This leg steps: a crank carries its top round while a fixed guide steadies it lower down.

- Datum: crank pin axis at the top of the leg.
- Crank pin: 9 mm, tapering slightly, on a throw of 5.5 mm.
- Guide: a fixed round post of polycarbonate, 8.3 mm, 31 mm below the crank's axis. Measured from the pin it moves between 25.5 and 36.5 mm.
- Faces on either side: 5.4 mm apart.
- Foot: 58 mm below the pin, 16 mm across, on the outer face, with a 5 mm round stem 1.3 mm long, an M2.5 screw and a locknut.
- Fits either side of the robot.
- Loads: 25 N down on the foot; 20 N fore and aft at its sole, 66 mm below the pin, which puts up to 52 N on the guide.
- About 110 cycles a minute, with dust about. 40,000 a year.

The post has to slide 11 mm along the leg, so I give it a slot 8.5 mm wide that runs 0.3 mm past the travel at each end. The post never strikes the slot's ends.

A slot weakens a leg just where the guide pushes on it. The outline therefore swells to about 25 mm there and runs down to a 15 mm shank at the foot. The slot's own rim is raised to 5 mm, which spreads the 52 N over a wider face than the 4.2 mm rim of the leg would. The eye on the crank pin is 5 mm thick as well and bored 9.2 mm. These raised faces are also the ones that rub, with 0.4 mm of play in all.

Polycarbonate, moulded as a web of 1.6 mm inside 1.5 mm rims, keeps the piece light. Both faces are alike, with a hexagon socket on each at the foot for stem and nut, so the same moulding serves right and left.

On the -x side, by the slot's lower end, an open groove between the slot's rim and the leg's would be only 0.25 mm wide and 1.3 mm deep, and the blade of mould steel that forms it would be too thin to last. I fill the groove level with the leg's rim wherever it would be under 1 mm wide, about 6 mm of its length on each face.

The post is polycarbonate too, and plain polycarbonate wears fast when it rubs dry on itself, the more so in dust. I therefore mould the leg in a grade with 15% PTFE. That grade is opaque, so the leg is green but not translucent like the plates and links around it.

CAD program (CadQuery, mm):

```python
"""Middle leg, of polycarbonate with 15% PTFE."""

import math
import cadquery as cq

DRAFT = 1
PLAY = 0.2
LEAD_IN = 0.3
LEG = 58
THROW = 5.5
POST_DROP = 31
WEB = 1.6
LINK_T, HUB_T, RIM, EDGE_R = 4.2, 5, 1.5, 0.5
FOOT_NUT = (2.5, 5, 2, 0.75)
SNUG = 0.06
FOOT_HOLE = 2.7
FOOT_NUT_BOSS_D = 8.4
PIN_D = 9
PIN_SHOULDER_D = 12
POST_D = 8.3
SHANK_R = 7.5
MIDDLE_EYE_R, MIDDLE_FRONT, MIDDLE_BACK = 8, ((-18.5, -23.5), 34), ((20.5, -26), 30)
FILL_D, FILL_AT = 6, (-6, -37)  # fills the groove beside the slot's rim where it would be under 1 wide


def belt(*rounds):
    """The outline of a belt laid anticlockwise round circles (centre, radius); a negative radius is a hollow."""
    normals = []
    for ((ax, ay), ra), ((bx, by), rb) in zip(rounds, rounds[1:] + rounds[:1]):
        cosine = (ra - rb) / math.hypot(bx - ax, by - ay)
        normals.append(math.atan2(by - ay, bx - ax) - math.acos(round(cosine, 9)))

    def touch(k, angle):
        (x, y), r = rounds[k]
        return x + r * math.cos(angle), y + r * math.sin(angle)

    outline = cq.Workplane("XY").moveTo(*touch(0, normals[-1]))
    for k, (_, r) in enumerate(rounds):
        turn = (normals[k] - normals[k - 1]) % (2 * math.pi)
        if r < 0:
            turn -= 2 * math.pi
        end = touch(k, normals[k])
        outline = outline.threePointArc(touch(k, normals[k - 1] + turn / 2), end)
        start = touch((k + 1) % len(rounds), normals[k])
        if math.dist(start, end) > 1e-4:
            outline = outline.lineTo(*start)
    return outline.close()


def disc(d, at=(0, 0)):
    return cq.Face.makeFromWires(cq.Wire.makeCircle(d / 2, cq.Vector(*at, 0), cq.Vector(0, 0, 1)))


def shank_blend(bulge, way):
    """The small hollow where a bulge runs into the straight shank."""
    (x, y), r, blend = *bulge, 1.5
    across = way * (SHANK_R + blend)
    return (across, y - math.sqrt((r + blend) ** 2 - (across - x) ** 2)), -blend


top, foot = (0, 0), (0, -LEG)
middle, travel = (0, -POST_DROP), 2 * (THROW + 0.3)
pin_hole, slot_width = PIN_D + PLAY, POST_D + PLAY
rounds = [(top, MIDDLE_EYE_R), MIDDLE_BACK, shank_blend(MIDDLE_BACK, -1), (foot, SHANK_R), shank_blend(MIDDLE_FRONT, 1), MIDDLE_FRONT]

# A plate of I-section: a web inside a rim. The lands keep the full thickness.
lands = [disc(2 * MIDDLE_EYE_R - 0.4, top), disc(2 * SHANK_R - 0.4, foot), disc(FILL_D, FILL_AT)]
panel = cq.Face.makeFromWires(belt(*[(centre, r - RIM) for centre, r in rounds]).val())
panel = panel.cut(*lands).clean().Faces()[0]
pocket = cq.Solid.extrudeLinear(panel, cq.Vector(0, 0, (WEB - LINK_T) / 2), 2 * DRAFT)

# The upper half, from the middle plane up
half = (
    belt(*rounds)
    .extrude(LINK_T / 2, taper=DRAFT)
    .faces(">Z")
    .edges()
    .fillet(EDGE_R)
    .cut(cq.Workplane(obj=pocket.moved(cq.Location(cq.Vector(0, 0, LINK_T / 2)))))
)

link_face = cq.Workplane("XY", origin=(0, -LEG, LINK_T / 2))
hub_face = cq.Workplane("XY", origin=(0, 0, HUB_T / 2))

# The shoulder round the pin, with the lead-in of its hole
half = half.union(cq.Workplane("XY").circle(PIN_SHOULDER_D / 2).extrude(HUB_T / 2, taper=DRAFT))
half = half.cut(hub_face.circle(pin_hole / 2 + LEAD_IN).extrude(-2 * LEAD_IN, taper=45))

# A slot with a raised rim, for a pin to slide in
rim_width, mouth_width = slot_width + 2 * RIM, slot_width + 2 * LEAD_IN
half = half.union(
    cq.Workplane("XY").moveTo(*middle).slot2D(travel + rim_width, rim_width, 90).extrude(HUB_T / 2, taper=DRAFT)
)
half = half.cut(
    hub_face.moveTo(*middle).slot2D(travel + mouth_width, mouth_width, 90).extrude(-2 * LEAD_IN, taper=45)
)

# A socket on each face: one takes the foot's stem, the other its locknut
flats = FOOT_NUT[1] + SNUG
over_corners = 1 / math.cos(math.pi / 6)
socket_depth = (LINK_T - WEB) / 2
half = half.cut(link_face.circle(SHANK_R - RIM).extrude(-socket_depth, taper=2 * DRAFT))
half = half.union(
    cq.Workplane("XY", origin=(0, -LEG, 0)).circle(FOOT_NUT_BOSS_D / 2).extrude(LINK_T / 2, taper=DRAFT)
)
half = half.cut(link_face.polygon(6, flats * over_corners).extrude(-socket_depth))
half = half.cut(link_face.polygon(6, (flats + 2 * LEAD_IN) * over_corners).extrude(-2 * LEAD_IN, taper=45))

leg = half.mirror("XY", union=True)

# The holes for the pin, the post and the foot
leg = leg.cut(cq.Workplane("XY", origin=(0, 0, -HUB_T)).circle(pin_hole / 2).extrude(2 * HUB_T))
leg = leg.cut(
    cq.Workplane("XY", origin=(0, 0, -HUB_T))
    .moveTo(*middle)
    .slot2D(travel + slot_width, slot_width, 90)
    .extrude(2 * HUB_T)
)
leg = leg.cut(cq.Workplane("XY", origin=(0, -LEG, -WEB)).circle(FOOT_HOLE / 2).extrude(2 * WEB))

result = leg
```
